A mower head rolls on a steel tube of 146 mm bore, and this part joins each end of the tube to a 35 mm shaft stub on the same axis. Taking the tube's end as the datum, the stub reaches 30 mm inside and its bearing is centred 66.5 mm outside; on uneven ground the whole 162 kg head may rest on one end. Nothing else supports the stub, so its bending load reverses with every turn. The roller works in wet grass and soil, and 120 of these are needed a year.

Because the stub has no second support, this disc has to take its full bending moment. With the disc just inside the tube's end, the lever to the bearing is about 78 mm, so 1,590 N gives 124 N m. For a plate held at its rim and tilted by a central hub of this proportion, stress is about 3.8 × M / (radius × thickness²). At 12 mm that is 3.8 × 124,000 / (73 × 144) = 45 MPa. At 6 mm it would be four times as much, too high for welds that see it reversed at every turn.

So it is a plain 12 mm ring in S235, laser-cut and welded to tube and stub. The outside is 145.8 mm for a tube of nominal bore, and the hole 35.2 mm. In the narrowest tube, that 0.2 mm of play on each diameter centres the stub well enough for walking speed, but doesn't hold it straight: over 12 mm of thickness the stub can lean by 0.2 / 12 in the disc, and the disc by as much again in the tube. Together that is about 2°, or 2.6 mm at the bearing. A wider tube leaves the disc up to 1.2 mm of play, and it can lean further still. A ball bearing stands about 0.1°. So both stubs are welded in a jig that holds them in one line, with the tube centred on it, and the line is checked afterwards.

Nor does a 145.8 mm disc slide into every tube. Ordinary welded tube of this size may be 1% off in diameter, or 1.5 mm, and has a seam inside. So the bores of each batch of tube are measured before its discs are cut, and the smallest goes into the program, which sets the outside 0.2 mm under it; until then the program holds the nominal 146 mm. A tube over 1 mm wider than the smallest gets discs of its own size, which costs the laser nothing, so that the gap to be welded stays within about 0.6 mm a side. The tube's designer is asked to have the seam ground flush over the last 20 mm of each end, as the disc reaches 17 mm in. The jig is still to be drawn.

CAD program (OpenSCAD, mm):

```openscad
// Gauge disc. z = 0 is its inner face, 17 mm inside the tube's end; z points out of the tube.

$fn = 180;

gauge_tube = [152, 3];
tube_bore = gauge_tube[0] - 2 * gauge_tube[1];  // nominal; before discs are cut, put the batch's smallest measured bore here
gauge_disc_t = 12;  // each disc alone carries its stub
eps = 0.01;

module ring(bore, outside, length) {
    difference() {
        cylinder(d = outside, h = length);
        translate([0, 0, -eps])
            cylinder(d = bore, h = length + 2 * eps);
    }
}

module gauge_disc() {
    ring(35.2, tube_bore - 0.2, gauge_disc_t);
}

gauge_disc();
```
